- Guides a sprung drive wheel of a small transport robot up and down; two rods share each wheel.
- Measured from the floor plate's upper face: the underside of a cap plate lies at 168 mm. Both plates are 8 mm thick, may be bored 2 mm deep as seats, and have a hole for an M8 x 20 screw on the axis.
- A linear ball bush of 16 mm bore runs on the rod, from 35 to 105 mm at ride height. It travels 7 mm up and 10 mm down.
- Load per rod: 108 N sideways from the tyre, acting 103 mm below the bush's middle. A spring round the rod pushes the cap plate up with 150 N.
- Dusty warehouse floor, constant small strokes.
- Yearly need: 1,200.

Balls roll directly on this rod, so its surface must be hard, round and true to size. Ready hardened and ground 16 mm shafting gives that, and only the ends are cut.

The tyre's force gives a moment of 108 N x 103 mm = 11 N m, and at most 4.5 N m more as a load at mid-span. On a 16 mm section (402 mm³) both together make 39 MPa, so the bush's bore can set the diameter.

The rod is 172 mm long: 168 between the plates and 2 in each seat, which hold the pair parallel. Each end has an M8 thread 17 mm deep for the 14 mm of screw that enters. It leaves a 4 mm wall to the ground surface.

CAD program (OpenSCAD, mm):

```openscad
// Guide rod. Its lower end is z = 0, 2 mm below the floor plate's upper face; FLOOR_Z, BRIDGE_TOP and CAP_Z are heights above the ground.

$fn = 96;

CLEARANCE = 25;
FLOOR_T = 8;
SEAT_DEPTH = 2;
FLOOR_Z = CLEARANCE + FLOOR_T;
RISE_TO_BUFFER = 7;
ROD_D = 16;
BRIDGE_TOP = 184;
BUFFER_H = 10;
CAP_Z = BRIDGE_TOP + RISE_TO_BUFFER + BUFFER_H;
PITCH = 1.25;  // M8

length = CAP_Z - FLOOR_Z + 2 * SEAT_DEPTH;
size = 8;
depth = 17;
edge = 0.5;  // end chamfers
eps = 0.01;

// A bore down from z = 0.
module bore(d, depth) {
    translate([0, 0, -depth])
        cylinder(d = d, h = depth + eps);
}

module blind_tap(size, pitch, depth) {
    bore(size, depth);
    bore(size - pitch, depth + 3 * pitch);
}

module round_bar(d, h, c) {
    rotate_extrude()
        polygon([
            [0, 0], [d / 2 - c, 0], [d / 2, c],
            [d / 2, h - c], [d / 2 - c, h], [0, h]
        ]);
}

difference() {
    round_bar(ROD_D, length, edge);

    mirror([0, 0, 1])
        blind_tap(size, PITCH, depth);
    translate([0, 0, length])
        blind_tap(size, PITCH, depth);
}
```
